This piece steers a robot's wheel. Datum: steering axis, x along the axle, z up from the underside of a thin bearing's inner ring (88.9 bore, 6.35 high).

- HTD 5M belt, 15 wide, z 10.2 to 25.2, pull 314 N; 60 pitches round.
- Wheel 101.6 × 38.1, axle at z -41.3; it shifts 4.7 toward -x to come out.
- Flanged bearing at x 27.5: 22.2 × 7.1, flange 24.6 × 1.6 underneath, at z 11.2.
- Column, 15 across with a flat 5.5 from its axis on the -x side, standing 3 deep in a seat with its face at z 19.1; 1/4 in screw from below.
- Two fork legs below, 1/4-20 screws at (±29.8, ±21.5): from below at -x, from above at +x. 3 mm dowels at (-34.6, ±15.2) and (25.5, ±29.5).
- Gears above z 18.3, out to 39.4.

Load: 690 N up, or 380 N sideways at the floor, z -92. 1,000 yearly.

Everything here is round about one axis except the pockets, so I turn the blank from 6061 and mill the rest. It is a cup open on both sides of a floor.

The wheel's top reaches z 9.5, and the floor's underside lies at 11.1, which leaves 1.6 mm. The room below is long enough toward -x for the wheel's shift. The floor is 3.8 mm thick and rises to 7 mm round the column and the flanged bearing. Above it a pocket of 42.3 mm radius clears the gears and leaves 2.7 mm behind the belt's grooves.

Only every second belt tooth is there: 30 wide grooves take two belt teeth each, so an end mill can pass. The one flange is at the bottom, which leaves the grooves open to the cutter from above.

The journal, 88.906 mm, is a light press in the bearing, with a shoulder above the ring. The +x screws are counterbored from above and clamp 6.3 mm.

The model, in CadQuery:

```python
"""Base pulley."""

import math
import cadquery as cq

INCH = 25.4
BREAK = 0.4  # lead-in on seats and shaft ends


def polar(r, angle, about=(0, 0)):
    return about[0] + r * math.cos(math.radians(angle)), about[1] + r * math.sin(math.radians(angle))


def heading(a, b):
    return math.degrees(math.atan2(b[1] - a[1], b[0] - a[0]))


def journal(bearing):
    """The radius of a shaft that is pressed into a bearing: k6, and a little more for the small R188."""
    return (bearing[0] + (0.008 if bearing == R188 else 0.006)) / 2


def sliding(bearing):
    """The radius of a shaft that floats in a bearing, g6."""
    return bearing[0] / 2 - 0.005


def housing(bearing):
    """The diameter of the seat that a bearing is pressed into, N7."""
    return bearing[1] - 0.012


def twin(p):
    """The same place mirrored across the line y = -x."""
    return -p[1], -p[0]


def between(motor, from_column, from_motor, side):
    """A gear shaft's place, from its two centre distances."""
    far = math.hypot(*motor)
    swing = math.degrees(math.acos((far ** 2 + from_column ** 2 - from_motor ** 2) / (2 * far * from_column)))
    return polar(from_column, heading((0, 0), motor) + side * swing)


QUARTER = (6.35, 1.27)
CLEAR_QUARTER = 6.8
COUNTERBORE_QUARTER = 10.5
DOWEL_D = 3
DOWEL_IN = 5.6
DOWEL_TIGHT = 0.02
MAIN_BEARING = (3.5 * INCH, 4 * INCH, INCH / 4, 93.4, 97.2)  # KA035XP0
B6802 = (15, 24, 5, 17.9, 21.8)
R188 = (INCH / 4, INCH / 2, 4.76, 8.4, 11)
FR6 = (10.25, 0.875 * INCH, 7.14, 13.6, 19.4)
FR6_FLANGE_D, FR6_FLANGE_T = 24.6, 1.57
TUBE_H = 2 * INCH
ARM_T = 4.76
MAIN_T = 7.94
TUBE_Z = 1.75 * INCH
MAIN_TOP = TUBE_Z + TUBE_H + ARM_T
MAIN_Z = MAIN_TOP - MAIN_T
MODULE = 1.25
STEER_TEETH = 14
BIG_TEETH = 50
LOWER_TEETH = 27
MID_TEETH = 17


def centres(a, b):
    return MODULE * (a + b) / 2


BELT_PITCH = 5
BELT_CENTRES = 58.4
BELT_LAND = 0.57
GROOVE_R = 1.55
GROOVE_DEPTH = 2.16
GROOVE_TIP_R = 0.45
LARGE_PULLEY, PULLEY_FACE, PULLEY_FACE_Z = 60, 17, 101.3
FLANGE_LAND, FLANGE_FLARE = 1.2, (0.8, 0.25)  # each flange is flat so far past the teeth, and then flares away from the belt
LARGE_R = LARGE_PULLEY * BELT_PITCH / math.tau - BELT_LAND
LARGE_LAND = LARGE_R + FLANGE_LAND
NOSE_R, END_R, MOTOR_OUT = 41.55, 1.25 * INCH, 92.3
END_AT = (-MOTOR_OUT, END_R - NOSE_R)
STEER_AT = twin(END_AT)
SHAFT_AT = between(STEER_AT, BELT_CENTRES, centres(STEER_TEETH, BIG_TEETH), 1)
MID_X = centres(LOWER_TEETH, MID_TEETH)
FORK_TURN = -45  # the axle's angle in the robot's axes
PULLEY_WEB_Z, PULLEY_FLOOR_Z, PULLEY_BOSS_Z, COLUMN_SEAT_Z = 103.2, 107, 110.2, 111.2
PULLEY_POCKET_R, PULLEY_UNDER_R, WHEEL_ROOM = 42.3, 41, (-24.3, 20.6)  # the wheel shifts off its pinion to come out
MID_BEARING_Z = 103.3
COLUMN_FOOT = 3
COLUMN_FLAT = 5.5
COLUMN_PLAY = 0.04
COLLAR_D = 17.8
LEG_IN = 21.5
LEG_OUT = 1.5 * INCH
LEG_SCREW, LEG_A_DOWEL, LEG_B_DOWEL = ((LEG_IN + LEG_OUT) / 2, 21.5), (-34.6, 15.2), (25.5, 29.5)
LEG_B_GRIP = 6.3
LEG_A_NOTCH = (24, 15)


def reach(r, aside):
    """How far a circle reaches, so far aside of its centre."""
    return math.sqrt(r ** 2 - aside ** 2)


def above(z):
    """A workplane at a height, facing up."""
    return cq.Workplane("XY", origin=(0, 0, z))


def below(z):
    """A workplane at a height, facing down; its y axis is reversed."""
    return cq.Workplane(cq.Plane((0, 0, z), (1, 0, 0), (0, 0, -1)))


def groove_centre(r):
    return r - GROOVE_DEPTH + GROOVE_R


def pulley_outline(r, count, spread, turn, z):
    """HTD grooves with round tips, the first on +X; spread over so many degrees a groove takes two belt teeth."""
    centre, tip_centre, apart = groove_centre(r), r - GROOVE_TIP_R, GROOVE_R + GROOVE_TIP_R
    aside = spread / 2 + math.degrees(math.acos((centre ** 2 + tip_centre ** 2 - apart ** 2) / (2 * centre * tip_centre)))
    groove_at, tip_at = polar(centre, spread / 2), polar(tip_centre, aside)
    wall = polar(GROOVE_R, heading(groove_at, tip_at), groove_at)
    wall_r, wall_aside = math.hypot(*wall), heading((0, 0), wall)
    floor_r = r - GROOVE_DEPTH
    outline = above(z).moveTo(*polar(r, turn - aside))
    for k in range(count):
        middle = turn + k * 360 / count
        outline = (
            outline
            .radiusArc(polar(wall_r, middle - wall_aside), -GROOVE_TIP_R)
            .radiusArc(polar(floor_r, middle - spread / 2), GROOVE_R)
            .radiusArc(polar(floor_r, middle + spread / 2), -floor_r)
            .radiusArc(polar(wall_r, middle + wall_aside), GROOVE_R)
            .radiusArc(polar(r, middle + aside), -GROOVE_TIP_R)
            .radiusArc(polar(r, middle + 360 / count - aside), -r)
        )
    return outline.close()


WEB_H, FLOOR_H, BOSS_H, SEAT_H, FLANGE_H = (z - MAIN_Z for z in (PULLEY_WEB_Z, PULLEY_FLOOR_Z, PULLEY_BOSS_Z, COLUMN_SEAT_Z, PULLEY_FACE_Z))
PULLEY_H, FLANGE_SEAT_H, COLUMN_HEAD = FLANGE_H + PULLEY_FACE, MID_BEARING_Z + FR6_FLANGE_T - MAIN_Z, (11.1, 3.35)
PULLEY_BLANK = [
    (0, 0),
    (journal(MAIN_BEARING) - BREAK, 0),
    (journal(MAIN_BEARING), BREAK),
    (journal(MAIN_BEARING), MAIN_BEARING[2]),
    (MAIN_BEARING[3] / 2 - 0.2, MAIN_BEARING[2]),
    (MAIN_BEARING[3] / 2 - 0.2, FLANGE_H - 0.9),
    (LARGE_LAND + FLANGE_FLARE[0], FLANGE_H - 0.9),
    (LARGE_LAND + FLANGE_FLARE[0], FLANGE_H - FLANGE_FLARE[1]),
    (LARGE_LAND, FLANGE_H),
    (0, FLANGE_H),
]
BELT_TURN = heading((0, 0), SHAFT_AT)
GROOVE_TURN = BELT_TURN + 180 + 180 / LARGE_PULLEY - FORK_TURN
LEG_A_SCREWS, LEG_B_SCREWS = ([(way * LEG_SCREW[0], side * LEG_SCREW[1]) for side in (-1, 1)] for way in (-1, 1))
LEG_A_DOWELS, LEG_B_DOWELS = ([(x, side * y) for side in (-1, 1)] for x, y in (LEG_A_DOWEL, LEG_B_DOWEL))


def column_foot(play=0):
    """Round with one flat, so that the column keeps its angle to the fork."""
    r, x = sliding(B6802) + play, -COLUMN_FLAT - play
    y = reach(r, x)
    return (
        above(SEAT_H)
        .moveTo(x, -y)
        .threePointArc((r, 0), (x, y))
        .close()
        .extrude(-COLUMN_FOOT)
        .edges("|Z")
        .fillet(1.7 + play)
    )


def wheel_room():
    left, right = WHEEL_ROOM
    r, mid_r, notch = PULLEY_UNDER_R, FR6_FLANGE_D / 2 + 0.3, LEG_A_NOTCH[0] / 2
    mid_y = reach(mid_r, MID_X - right)
    return (
        above(0)
        .moveTo(right, mid_y)
        .lineTo(right, reach(r, right))
        .radiusArc((left, reach(r, left)), -r)
        .lineTo(left, notch)
        .lineTo(-reach(r, notch), notch)
        .radiusArc((-reach(r, notch), -notch), -r)
        .lineTo(left, -notch)
        .lineTo(left, -reach(r, left))
        .radiusArc((right, -reach(r, right)), -r)
        .lineTo(right, -mid_y)
        .threePointArc((MID_X + mid_r, 0), (right, mid_y))
        .close()
        .extrude(WEB_H)
        .edges("|Z")
        .fillet(4.5)
    )


def gear_room():
    collar_r, mid_r = COLLAR_D / 2 + 1, FR6[1] / 2 + 3.6
    side = 90 + math.degrees(math.asin((mid_r - collar_r) / MID_X))
    end_x = reach(PULLEY_POCKET_R, mid_r)
    return (
        above(FLOOR_H)
        .moveTo(end_x, -mid_r)
        .lineTo(MID_X, -mid_r)
        .radiusArc(polar(mid_r, -side, (MID_X, 0)), mid_r)
        .lineTo(*polar(collar_r, -side))
        .threePointArc((-collar_r, 0), polar(collar_r, side))
        .lineTo(*polar(mid_r, side, (MID_X, 0)))
        .radiusArc((MID_X, mid_r), mid_r)
        .lineTo(end_x, mid_r)
        .threePointArc((-PULLEY_POCKET_R, 0), (end_x, -mid_r))
        .close()
        .extrude(BOSS_H - FLOOR_H)
        .edges("|Z")
        .edges(">X")
        .fillet(4.5)
    )


def large_pulley():
    """Every second tooth is left out, so that an end mill passes between the others."""
    return pulley_outline(LARGE_R, LARGE_PULLEY // 2, 360 / LARGE_PULLEY, GROOVE_TURN, FLANGE_H).extrude(PULLEY_FACE)


pulley = (
    cq.Workplane("XZ")
    .polyline(PULLEY_BLANK)
    .close()
    .revolve(360, (0, 0, 0), (0, 1, 0))
    .union(large_pulley())
    .cut(above(BOSS_H).circle(PULLEY_POCKET_R).extrude(PULLEY_H - BOSS_H))
    .cut(gear_room())
    .union(above(BOSS_H).circle(COLLAR_D / 2).extrude(SEAT_H - BOSS_H))
    .cut(column_foot(COLUMN_PLAY))
)

# the lead-in of the column's seat
mouth = COLLAR_D / 2 - 0.5
pulley = pulley.edges(
    cq.selectors.BoxSelector((-mouth, -mouth, SEAT_H - 0.1), (mouth, mouth, SEAT_H + 0.1), boundingbox=True)
).chamfer(BREAK)

pulley = pulley.cut(wheel_room())

# the middle shaft's bearing
pulley = (
    pulley.copyWorkplane(below(WEB_H))
    .pushPoints([(MID_X, 0)])
    .hole(FR6_FLANGE_D + 0.4, FLANGE_SEAT_H - WEB_H)
    .copyWorkplane(below(FLANGE_SEAT_H))
    .pushPoints([(MID_X, 0)])
    .cskHole(housing(FR6), housing(FR6) + 2 * 0.3, 90, BOSS_H - FLANGE_SEAT_H)
)

# the column's screw
pulley = (
    pulley.copyWorkplane(below(WEB_H))
    .pushPoints([(0, 0)])
    .cboreHole(CLEAR_QUARTER, COLUMN_HEAD[0] + 0.6, COLUMN_HEAD[1], SEAT_H - WEB_H)
)

# the legs' screws and dowels
pulley = (
    pulley.copyWorkplane(below(0))
    .pushPoints(LEG_A_SCREWS)
    .hole(QUARTER[0], FLOOR_H)
    .copyWorkplane(above(FLOOR_H))
    .pushPoints(LEG_B_SCREWS)
    .cboreHole(CLEAR_QUARTER, COUNTERBORE_QUARTER, FLOOR_H - LEG_B_GRIP, FLOOR_H)
    .copyWorkplane(below(0))
    .pushPoints(LEG_A_DOWELS + LEG_B_DOWELS)
    .cskHole(DOWEL_D - DOWEL_TIGHT, DOWEL_D - DOWEL_TIGHT + 2 * 0.3, 90, DOWEL_IN)
)

result = pulley
```
